A clamp's rod has to turn as it rises. This bar stands still inside the hollow rod and makes it do so, through two balls carried in the rod's wall. Heights are from the bar's foot.

- Seat: a 7 H7 hole up to 11, with a 3 mm spring pin across it at 8.6. The bar must be able to line itself up with the rod.
- Rod cavity: 8.3 across, its full width ending at 51.5 when the rod is down.
- Balls: 3.5 mm, opposite each other, centres 4.5 from the axis and at 20.5 when the rod is down.
- Motion: 27 mm of rise; 14 straight, then 90 degrees anticlockwise from above in 13. The balls may not strike the ends of their path.
- Play at the rod: under 1 degree each way.
- Twist: 2.2 N m if the rod is blocked in mid-turn, more near the turn's ends.
- Greased for life; 2,000 a year.

Balls touch at small spots, so the bar has to be hard: 100Cr6, turned, milled, hardened and ground. Each groove is milled whole in one clamping, located by the pin hole.

The working part is 8 mm across, 0.15 clear of the cavity all round. Two opposite grooves balance the balls' side forces. The core left between them is about 5.4 mm thick, and 2.2 N m puts some 70 MPa of shear on it.

Each groove is straight for 14 mm and then turns 91 degrees; the extra degree makes up for most of the play. The helix eases in and out over 2.5 mm, so the turn doesn't start with a jerk. The groove runs 1.5 mm past the lowest ball position and out through the top, so the balls never meet an end.

Pointed-arch flanks of R2 put the contact on the groove's side, just inside its rim. The tail is 0.06 under its seat, to let the bar rock on the pin. The 8 mm part starts at 11.5. If it started at 11, right at the seat's mouth, its shoulder would lie on the seat's face with no gap, and the bar couldn't rock freely; the 0.5 gap leaves room for the rocking and for the tolerances of the pin holes.

The model, in FreeCAD:

```python
"""Cam bar, with its foot at z = 0. Heights named _Z are from the clamp's base, 6 mm below the foot; the cap is the piece that holds the seat."""

import math
import FreeCAD as App
import Part
from FreeCAD import Vector

STRAIGHT_STROKE = 14
TURNING_STROKE = 13
STROKE = STRAIGHT_STROKE + TURNING_STROKE
SWING = 90  # anticlockwise from above on release
CORNER = 0.5
CAP_TOP_Z = 17  # the bottom stop
CAM_SEAT_D = 7  # H7
PIN_D = 3  # spring pin, ISO 8752
PIN_Z = 14.6
BALL_D = 3.5  # ISO 3290, grade 10
BALL_Z = 26.5
BALL_R = 4.5  # from the axis to a ball's centre, when the ball is as far out as it can go
CAM_PLAY = 0.03  # radial, for each ball, gauged to 0.01; the arm has 0.7 degrees of play each way
ARCH_R = 2
CONTACT_ANGLE = 25  # with no play
ROOT_R = 1.5
FLANK_ANGLE = 45  # from here the flank runs on straight, away from the ball
FLANK_L = 1.2
CAM_SWING = SWING + 1  # the extra degree makes up for the play
CAM_TURN = CAM_SWING / 2  # the pin lies halfway round the helix
GROOVE_OVERRUN = 1.5
BLEND = 2.5  # length over which the helix eases in and out
CAM_STRETCHES = ((STRAIGHT_STROKE, STRAIGHT_STROKE + BLEND), (STRAIGHT_STROKE + BLEND, STROKE - BLEND), (STROKE - BLEND, STROKE))
CAM_D = 8
CAM_FOOT_Z = 6
CAM_TOP_Z = 56.5
CAM_L = CAM_TOP_Z - CAM_FOOT_Z
CAM_TAIL_D = CAM_SEAT_D - 0.06  # room for the bar to rock a little on its spring pin and line up with the rod
CAM_TAIL_GAP = 0.5  # keeps the shoulder of the 8 mm part off the seat's face, so that the bar can rock
CAM_TAIL_L = CAP_TOP_Z + CAM_TAIL_GAP - CAM_FOOT_Z

X = Vector(1, 0, 0)
Z = Vector(0, 0, 1)


def cam_turn(rise):
    """Degrees that the rod has turned when it has risen so far from the bottom stop."""
    s = min(max(rise - STRAIGHT_STROKE, 0), TURNING_STROKE)
    rate = CAM_SWING / (TURNING_STROKE - BLEND)
    if s < BLEND:
        return rate * s * s / (2 * BLEND)
    if s > TURNING_STROKE - BLEND:
        return CAM_SWING - rate * (TURNING_STROKE - s) ** 2 / (2 * BLEND)
    return rate * (s - BLEND / 2)


def cam_point(rise):
    """Centre of a ball that lies on both flanks of the first groove at that rise, in the cam bar's coordinates."""
    point = Vector(BALL_R - CAM_PLAY, 0, BALL_Z - CAM_FOOT_Z + rise)
    return App.Rotation(Z, cam_turn(rise) - CAM_TURN).multVec(point)


def cam_plane(rise):
    """The plane square to the first groove at that rise, with its x pointing away from the bar."""
    centre = cam_point(rise)
    way = cam_point(rise + 0.001) - cam_point(rise - 0.001) if STRAIGHT_STROKE < rise < STROKE else Vector(0, 0, 1)
    way.normalize()
    out = Vector(centre.x, centre.y, 0).normalize()
    return App.Placement(centre, App.Rotation(out, way.cross(out), way, "ZXY"))


def arch_point(angle, off=0, on=0):
    """In that plane: the place on a flank so many degrees from the root, or off the flank toward the ball, or on along its tangent."""
    down = Vector(-1, 0, 0)
    centre = App.Rotation(Z, -CONTACT_ANGLE).multVec(down) * (BALL_D / 2 - ARCH_R)
    return centre + App.Rotation(Z, -angle).multVec(Vector(off - ARCH_R, on, 0))


def root_angle():
    """Degrees from the root at which its radius runs into a flank."""
    return math.degrees(math.asin((ARCH_R - BALL_D / 2) * math.sin(math.radians(CONTACT_ANGLE)) / (ARCH_R - ROOT_R)))


def half_section(*corners):
    """Half the section of a round piece or hole, from (diameter, z) corners."""
    points = [Vector(d / 2, 0, z) for d, z in corners]
    return Part.Face(Part.makePolygon(points + [points[0]]))


def groove_section():
    """A groove's section about the ball's centre: root radius, two arched flanks and their straight run-outs."""
    start, knee, rim = arch_point(root_angle()), arch_point(FLANK_ANGLE), arch_point(FLANK_ANGLE, on=FLANK_L)
    root = Vector(start.x + ROOT_R * (math.cos(math.radians(root_angle())) - 1), 0, 0)
    arch = arch_point((root_angle() + FLANK_ANGLE) / 2)
    across = lambda p: Vector(p.x, -p.y, 0)
    return Part.Wire([
        Part.Arc(across(start), root, start).toShape(),
        Part.Arc(start, arch, knee).toShape(),
        Part.LineSegment(knee, rim).toShape(),
        Part.LineSegment(rim, across(rim)).toShape(),
        Part.LineSegment(across(rim), across(knee)).toShape(),
        Part.Arc(across(knee), across(arch), across(start)).toShape(),
    ])


def cam_groove():
    """The room of one groove: the eased helix, a straight with a round end below it, and a straight out through the top."""
    section, foot = groove_section(), cam_plane(-GROOVE_OVERRUN)
    face = Part.Face(section)
    half = face.common(Part.makeBox(2 * CAM_D, CAM_D, 2 * CAM_D, Vector(-CAM_D, -CAM_D, -CAM_D))).Faces[0]
    pieces = []
    for start, end in CAM_STRETCHES:
        wires = [section.transformed(cam_plane(start + (end - start) * k / 8).toMatrix()) for k in range(9)]
        pieces.append(Part.makeLoft(wires, True, False, False, 8))
    pieces.append(face.transformed(foot.toMatrix()).extrude(Z * (STRAIGHT_STROKE + GROOVE_OVERRUN)))
    pieces.append(half.transformed(foot.toMatrix()).revolve(foot.Base, foot.Rotation.multVec(X), 180))
    pieces.append(face.transformed(cam_plane(STROKE).toMatrix()).extrude(Z * CAM_D))
    return pieces[0].multiFuse(pieces[1:])


groove = cam_groove()
bar = half_section(
    (0, 0), (CAM_TAIL_D - 2 * CORNER, 0), (CAM_TAIL_D, CORNER), (CAM_TAIL_D, CAM_TAIL_L), (CAM_D, CAM_TAIL_L),
    (CAM_D, CAM_L - CORNER), (CAM_D - 2 * CORNER, CAM_L), (0, CAM_L)).revolve(Vector(0, 0, 0), Z, 360)
for angle in (0, 180):
    bar = bar.cut(groove.rotated(Vector(0, 0, 0), Z, angle))
bar = bar.cut(Part.makeCylinder(PIN_D / 2, 2 * CAM_D, Vector(-CAM_D, 0, PIN_Z - CAM_FOOT_Z), X))

result = bar
Part.show(result)
```
